Housing for three geared finger spindles on a robot gripper. Datum: its underside and centre line.

- Spindles at radius 34, at 0, 120 and 240°. Their lower bearings are 24 × 6 mm, underside at 7 mm, each on a 0.6 mm spring washer, and must slide in from above. Screw heads below them reach down to 2.5 mm.
- Gears sweep a 27 mm radius about each spindle, between 25 and 31 mm high.
- Cover: rim at 42.5 mm, screw pads at 32 mm. Three M5 at radius 36, at 60, 180 and 300°. Two 3 mm pins at radius 41.5, at 60 and 180°, reach 10 mm below the pads.
- Below: 38 mm spigot 1.5 high, six M3 at radius 32.5, 22° each side of the M5 angles; 3 mm pin at radius 34, 180°, 3.5 mm high.
- A sensor chip and two screw heads, together about 15 × 6 mm, rise up to 1.8 mm through the underside below the 0° spindle.
- Each bearing: 256 N sideways, three times that in a bad grip.
- IP40, light; 300 a year.

The gears decide the outline. Round each spindle I add 0.7 mm of air and a 1.8 mm wall to the 27 mm sweep, which gives corners of R29.5 joined by straight sides. The shape isn't round and 300 a year don't carry a die, so I mill it from a 6061 block and anodise it.

The room is cut in three steps from above. The top is open for the cover. Below 32 mm three posts, 9 mm wide, stay on the walls for the M5 threads and the pins. Near the 2 mm floor, 28 mm bosses hold the bearings with 2 mm of metal round them. R6.5 corners let a stout cutter reach the depth.

The seats are 24.02 mm, so bearings already fitted to their spindles slide in and the springs can move them. A 20 mm hole below each seat clears the screw head and leaves a ledge for the spring. All three seats and the 38 mm spigot bore are cut in one set-up, which keeps the spindles true to the centre line. A slot in the floor lets the sensor through.

The model, in CadQuery:

```python
"""Head housing."""

from math import cos, hypot, radians, sin
import cadquery as cq

WALL = 1.8  # of the sides
EDGE = 0.3  # broken edges and small lead-ins
LEAD_IN = 0.5  # at the holes for the cover's pins, and their spare depth
FLOAT_PLAY = 0.02
REAM_STOCK, REAM_SHORT = 0.2, 0.6  # of a reamed hole's pilot, across and in depth
POCKET_R = 6.5
PITCH = {2: 0.4, 2.5: 0.45, 3: 0.5, 4: 0.7, 5: 0.8, 8: 1.25}
CLEAR = {2: 2.4, 2.5: 2.9, 3: 3.4, 4: 4.5, 5: 5.5, 6: 6.6, 8: 8.4}
DOWEL_D = 3
DOWEL_HOLE = 4  # depth of the hole that slips over a dowel
NECK_SCREW_R, NECK_SCREW_SPREAD = 32.5, 22  # six M3, one each side of each post
DECK_SPIGOT_D = 38
SENSOR_SLOT = (17, 9)
PIVOT_R, CORNER_R, FINGER_ANGLES = 34, 29.5, (0, 120, 240)
HEAD_H = 42.5
HEAD_CHAMFER = 0.8
HEAD_FLOOR = 2
POST_R, POST_ANGLES = 36, (60, 180, 300)  # M5 cover screws
POST_W, POST_DOWEL_R, POST_THREAD = 9, 41.5, 12
GUIDE_L, GUIDE_IN = 14, 4  # the cover's two pins: their length, and how much of it sits in the cover; they enter before the bearings do
COVER_BOSS_H = 10.5
SEAT_LIP_D = 20
SEAT_BOSS_D, SEAT_Z = 28, 7  # lower bearing above the head's underside
FINGER_BEARING = (12, 15.8, 24, 6)  # 6901: bore, inner ring, outside, width
FINGER_WAVE = (23.6, 20, 0.3, 0.6, 1.1)  # outside, bore, sheet, fitted and free height
_, _, SEAT_D, SEAT_W = FINGER_BEARING
SEAT_TOP, POST_TOP = SEAT_Z + SEAT_W, HEAD_H - COVER_BOSS_H
CENTRE = [(0, 0)]


def around(radius, *angles):
    return [(radius * cos(radians(a)), radius * sin(radians(a))) for a in angles]


PIVOTS = around(PIVOT_R, *FINGER_ANGLES)
POSTS = around(POST_R, *POST_ANGLES)
NECK_SCREWS = around(NECK_SCREW_R, *[a + side * NECK_SCREW_SPREAD for a in POST_ANGLES for side in (-1, 1)])
NECK_DOWEL = around(NECK_SCREW_R + DOWEL_D / 2, POST_ANGLES[1])
COVER_DOWELS = around(POST_DOWEL_R, *POST_ANGLES[:2])


def drill(body, spots, d, start, end):
    """Upright holes from one height to another."""
    holes = cq.Workplane(origin=(0, 0, start)).pushPoints(spots).circle(d / 2).extrude(end - start)
    return body.cut(holes)


def tap(body, spots, d, start, end):
    """Blind tapped holes; the drill goes two pitches deeper than the thread."""
    body = drill(body, spots, d, start, end)
    return drill(body, spots, d - PITCH[d], start, end + 2 * PITCH[d] * (1 if end > start else -1))


def ream(body, spots, d, start, end):
    """Blind reamed holes; the drill goes a little deeper than the reamer."""
    body = drill(body, spots, d, start, end)
    return drill(body, spots, round(d - REAM_STOCK, 1), start, end + REAM_SHORT * (1 if end > start else -1))


def lead_in(body, spots, d, z, way, size=EDGE):
    """Chamfers the mouths of holes that run up (1) or down (-1) from z."""
    cone = cq.Solid.makeCone(d / 2 + size, d / 2, size, dir=cq.Vector(0, 0, way))
    cones = cq.Workplane(origin=(0, 0, z)).pushPoints(spots).eachpoint(lambda loc: cone.moved(loc), True)
    return body.cut(cones)


def head_plan(radius, z=0):
    return cq.Workplane(origin=(0, 0, z)).polygon(3, 2 * PIVOT_R).offset2D(radius, "arc")


def head_room(z, posts=False, seats=False):
    """The room in the head from z up: at the top, between the posts, and between the bearing seats."""
    room = head_plan(CORNER_R - WALL, z).extrude(HEAD_H)
    if posts:
        room = room.cut(
            cq.Workplane(origin=(0, 0, z))
            .polarArray(POST_R + CORNER_R / 2, POST_ANGLES[0], 360, 3)
            .slot2D(CORNER_R + POST_W, POST_W)
            .extrude(HEAD_H)
        )
        # the corners between the posts and the wall
        room = (
            room.edges("|Z")
            .filter(lambda e: POST_R + POST_W / 2 < hypot(e.Center().x, e.Center().y) < POST_R + CORNER_R / 2)
            .fillet(POCKET_R)
        )
    if seats:
        room = drill(room, PIVOTS, SEAT_BOSS_D, z, z + HEAD_H)
    return room


GUIDE_HOLE = GUIDE_L - GUIDE_IN + LEAD_IN

head = head_plan(CORNER_R).extrude(HEAD_H).faces("|Z").edges().chamfer(HEAD_CHAMFER)
head = (
    head.cut(head_room(POST_TOP))
    .cut(head_room(SEAT_TOP, posts=True))
    .cut(head_room(HEAD_FLOOR, posts=True, seats=True))
)
head = drill(head, PIVOTS, SEAT_D + FLOAT_PLAY, SEAT_TOP, SEAT_Z - FINGER_WAVE[3])
head = drill(head, PIVOTS, SEAT_LIP_D, SEAT_TOP, HEAD_FLOOR)
head = lead_in(head, PIVOTS, SEAT_D, SEAT_TOP, -1)
head = drill(head, CENTRE, DECK_SPIGOT_D, 0, HEAD_FLOOR)
head = lead_in(head, CENTRE, DECK_SPIGOT_D, 0, 1)
head = head.cut(cq.Workplane().center(PIVOT_R, 0).slot2D(*SENSOR_SLOT, 90).extrude(HEAD_FLOOR))
head = drill(head, NECK_SCREWS, CLEAR[3], 0, HEAD_FLOOR)
head = tap(head, POSTS, 5, POST_TOP, POST_TOP - POST_THREAD)
head = ream(head, COVER_DOWELS, DOWEL_D + FLOAT_PLAY, POST_TOP, POST_TOP - GUIDE_HOLE)
head = lead_in(head, COVER_DOWELS, DOWEL_D + FLOAT_PLAY, POST_TOP, -1, LEAD_IN)
head = ream(head, NECK_DOWEL, DOWEL_D + FLOAT_PLAY, 0, DOWEL_HOLE)

result = head
```
